A mecanum wheel of 80 mm diameter carries nine free rollers round its rim. Its hub is two identical halves, face to face. Design the half for the left-hand wheel: seen from either face, the near end of each roller is turned clockwise. Each robot has two such wheels, so 4,000 halves a year.

Datum: wheel axis and mid-plane.
- Roller axes: at 45° to the wheel's axis, 32.5 mm from it at the mid-plane
- Rollers: 15 mm thick at the middle; core ends 19 mm from the middle, with slight end play
- Pins: 2.5 mm, 46.6 mm long under a 3.1 mm head, gripped at both ends
- Drive: a brass hexagon, 10 mm across flats and 9.5 mm long on a 14 mm round, ending 2.5 mm short of the mid-plane, and an M4 screw on the axis from outside
- Between the halves: three tapping screws, 2.2 × 13 mm
- Width: 20 mm at most for each half

The drive gives 0.65 N m. One wheel may carry half of a 5 kg robot. Use is indoors, with wall knocks.

Nine slanting lugs would mean long milling on each of 4,000 parts, so the half is moulded. Glass-filled nylon PA6-GF30 is stiff enough to keep the pins in line.

Splitting the wheel at its middle gives each half one lug per roller, and the mould opens along the axis with 1° of draft on the lugs. The pin holes run at 45° to that, so they are cut afterwards and reamed to 2.48 mm for a press fit. Behind its lead-in, each lug grips 3.7 mm of pin. As the contact nears a roller's end, one lug takes nearly all of the 25 N on a wheel: a mean of 25 / (2.5 × 3.7) = 2.7 MPa. The next roller takes over when the contact is 16.7 mm from the roller's middle, 4.7 mm short of the middle of the grip, so the load also tilts the pin in its hole. If this lug held the pin alone, the hole's edge would bear 2.7 + 6 × 25 × 4.7 / (2.5 × 3.7²) = 23 MPa; damp PA6-GF30 has a strength of about 100 MPa.

The web is 2.5 mm thick and the rim 2 to 3 mm, stiffened by nine ribs, one for each roller. The drive's socket is 9 mm deep: a round mouth of 2 mm, then 7 mm of hexagon with 0.2 mm of play across the flats. The hexagon and the M4 hole have no draft; their cores are short, and are polished lengthwise.

Three clearance holes and three pilot holes alternate, with spigots round the pilot holes and recesses round the others, so two like halves locate each other and are screwed together from one side.

The part in CadQuery (millimetres):

```python
"""Left-hand hub."""

import math
import cadquery as cq

CLEAR = {2: 2.2, 2.5: 2.7, 3: 3.4, 4: 4.5, 5: 5.5}
WHEEL_D = 80
ROLLERS = 9
ROLLER_ANGLE = 45
ROLLER_D = 15
ROLLER_CIRCLE = (WHEEL_D - ROLLER_D) / 2
CORE_L = 38  # its ends stand proud of the tread as thrust faces
ROLLER_PLAY = 0.3
PIN_L = 46.6  # under the head: 4 in each lug
PIN_SINK = 3.2  # the head stops on its floor
PIN_MOUTH = 3.1  # lead-in on the lug's inner face
PIN_HOLE = 2.48  # reamed
DRILL_POINT = 118
HUB_H = 18.5  # one half, from the wheel's middle
HUB_EDGE = 1.5
HUB_PARTING = HUB_H - HUB_EDGE
HUB_WAIST_R = 24.3
HUB_RIM_R = 26.4
HUB_RECESS_R = 23.5
HUB_FLOOR_R = 22.3
HUB_FLOOR = 8
HUB_WALL = 2.5
HUB_BOSS_D = 16
HUB_BOSS_H = 11.5
HUB_MOUTH_D = 12
HUB_SPOKE = (15, 50, 1)  # radius, angle, height
HUB_BEAD_W = 1.2  # the ring that joins the spokes' ends
HUB_RIB = (21.6, 2.2, 10)  # inside the rim, one for each roller: radius, width, height
HUB_SCREW_R = 18
HUB_SCREW_ANGLE = 30
HUB_POST_D = 6.4
HUB_SPIGOT_D = 4
HUB_PILOT = 1.85
LUG_TIP = (31.3, 15.2, 4.3)  # centre and radius
LUG_HEEL_Y = 11
LUG_ROOT = (16.5, 19.5)
LUG_FOOT = 10.5  # its underside passes over the next roller
DRAFT = 1
COUPLING_AF = 10


def polar(radius, angle):
    return radius * math.cos(math.radians(angle)), radius * math.sin(math.radians(angle))


def turned(points):
    """A profile of (radius, height) points, revolved about z."""
    return cq.Workplane("XZ").polyline(points).close().revolve(360, (0, 0, 0), (0, 1, 0))


def cone(bottom, top, height, z=0):
    """A cone that stands on the height z."""
    return cq.Solid.makeCone(bottom, top, height, cq.Vector(0, 0, z))


def around(shape, radius, count, start=0):
    """Copies of a shape, evenly spaced about z."""
    return cq.Workplane("XY").polarArray(radius, start, 360, count).eachpoint(lambda loc: shape.moved(loc))


def roller_place(part, hand):
    """The first roller in its wheel: z is the roller's axis."""
    return part.rotate((0, 0, 0), (1, 0, 0), -hand * ROLLER_ANGLE).translate((ROLLER_CIRCLE, 0, 0))


def hub_lug():
    x, y, r = LUG_TIP
    heel_y, back = LUG_HEEL_Y - 0.05, (x, y + r)
    plan = (
        cq.Workplane("XY", origin=(0, 0, HUB_PARTING))
        .moveTo(*back)
        .lineTo(LUG_ROOT[0], back[1])
        .lineTo(HUB_FLOOR_R, heel_y)
        .lineTo(x, y - r)
        .threePointArc((x + r, y), back)
        .close()
    )
    edge = plan.extrude(HUB_EDGE, taper=20, combine=False)
    body = plan.toPending().extrude(-HUB_PARTING, taper=DRAFT, combine=False)
    above = cq.Workplane("XY").box(120, 120, 60, centered=(True, True, False))
    return (
        body.union(edge)
        .intersect(roller_place(above.translate((0, 0, CORE_L / 2 + ROLLER_PLAY)), 1))
        .intersect(above.translate((0, 0, LUG_FOOT)))
    )


def hub_recess():
    """The room in the outer face, with the boss, the three spokes, their bead and the rim's ribs standing in it."""
    radius, angle, height = HUB_SPOKE
    rib_r, rib_w, rib_h = HUB_RIB
    floor = cq.Workplane("XY", origin=(0, 0, HUB_FLOOR))
    room = cq.Workplane(obj=cone(HUB_FLOOR_R, HUB_RECESS_R, HUB_H - HUB_FLOOR, HUB_FLOOR))
    room = room.cut(cq.Workplane(obj=cone(HUB_BOSS_D / 2, HUB_BOSS_D / 2 - 0.4, HUB_BOSS_H - HUB_FLOOR, HUB_FLOOR)))
    for k in range(3):
        points = [polar(7, 120 * k - angle / 2), *[polar(radius, 120 * k + n * angle / 4) for n in range(-2, 3)], polar(7, 120 * k + angle / 2)]
        room = room.cut(floor.polyline(points).close().extrude(height, taper=5))
    foot = HUB_BEAD_W / 2
    crest = foot - height / math.tan(math.radians(85))
    room = room.cut(turned([(radius - foot, HUB_FLOOR), (radius + foot, HUB_FLOOR), (radius + crest, HUB_FLOOR + height), (radius - crest, HUB_FLOOR + height)]))
    ribs = (
        floor.polarArray(HUB_RECESS_R, 0, 360, ROLLERS)
        .rect(2 * (HUB_RECESS_R - rib_r), rib_w)
        .extrude(rib_h, taper=2 * DRAFT)
    )
    return room.cut(ribs)


def hub_sockets():
    """The coupling's hexagon socket with its mouth, and the holes for the screws."""
    return (
        cq.Workplane("XY", origin=(0, 0, HUB_WALL))
        .polygon(6, (COUPLING_AF + 0.2) / math.cos(math.radians(30)))
        .extrude(HUB_BOSS_H - HUB_WALL)
        .union(cq.Workplane(obj=cone(HUB_MOUTH_D / 2, HUB_MOUTH_D / 2 + 0.2, 2, HUB_BOSS_H - 2)))
        .union(cq.Workplane("XY").circle(CLEAR[4] / 2).extrude(HUB_WALL))
        .union(around(cone(1.15, 1.25, HUB_FLOOR), HUB_SCREW_R, 3, HUB_SCREW_ANGLE))
        .union(around(cone(HUB_PILOT / 2, HUB_PILOT / 2 + 0.09, HUB_FLOOR + 1, -1), HUB_SCREW_R, 3, -HUB_SCREW_ANGLE))
    )


def hub_moulding(hand):
    """Half a wheel as it leaves the mould; two like halves are screwed face to face."""
    web = HUB_FLOOR - HUB_WALL
    hub = (
        turned([(0, 0), (HUB_BOSS_D / 2 - 0.2, 0), (HUB_BOSS_D / 2, web), (HUB_FLOOR_R - 0.2, web), (HUB_FLOOR_R, 0), (HUB_WAIST_R, 0), (HUB_RIM_R, HUB_PARTING), (HUB_RIM_R - 0.5, HUB_H), (0, HUB_H)])
        .union(around(hub_lug().val(), 0, ROLLERS))
        .union(around(cone(HUB_POST_D / 2, HUB_POST_D / 2 + 0.1, web), HUB_SCREW_R, 6, HUB_SCREW_ANGLE))
        .union(around(cone(HUB_SPIGOT_D / 2 - 0.1, HUB_SPIGOT_D / 2, 1, -1), HUB_SCREW_R, 3, -HUB_SCREW_ANGLE))
        .cut(around(cone(HUB_SPIGOT_D / 2 + 0.1, HUB_SPIGOT_D / 2, 1.2), HUB_SCREW_R, 3, HUB_SCREW_ANGLE))
        .cut(hub_recess())
        .cut(hub_sockets())
    )
    return hub.mirror("XZ") if hand < 0 else hub


def sink_cone(small, large):
    """The height of a drill's point between two diameters."""
    return (large - small) / 2 / math.tan(math.radians(DRILL_POINT / 2))


def pin_hole():
    """Through one lug, about the roller's axis."""
    face, floor, r, mouth, sink = CORE_L / 2 + ROLLER_PLAY, PIN_L / 2, PIN_HOLE / 2, PIN_MOUTH / 2, PIN_SINK / 2
    return turned([(0, face - 0.1), (mouth + 0.1, face - 0.1), (r, face + mouth - r), (r, floor), (sink, floor + sink_cone(PIN_HOLE, PIN_SINK)), (sink, floor + 7), (0, floor + 7)])


hand = -1

hole = roller_place(pin_hole(), hand)
result = hub_moulding(hand).cut(around(hole.val(), 0, ROLLERS))
```
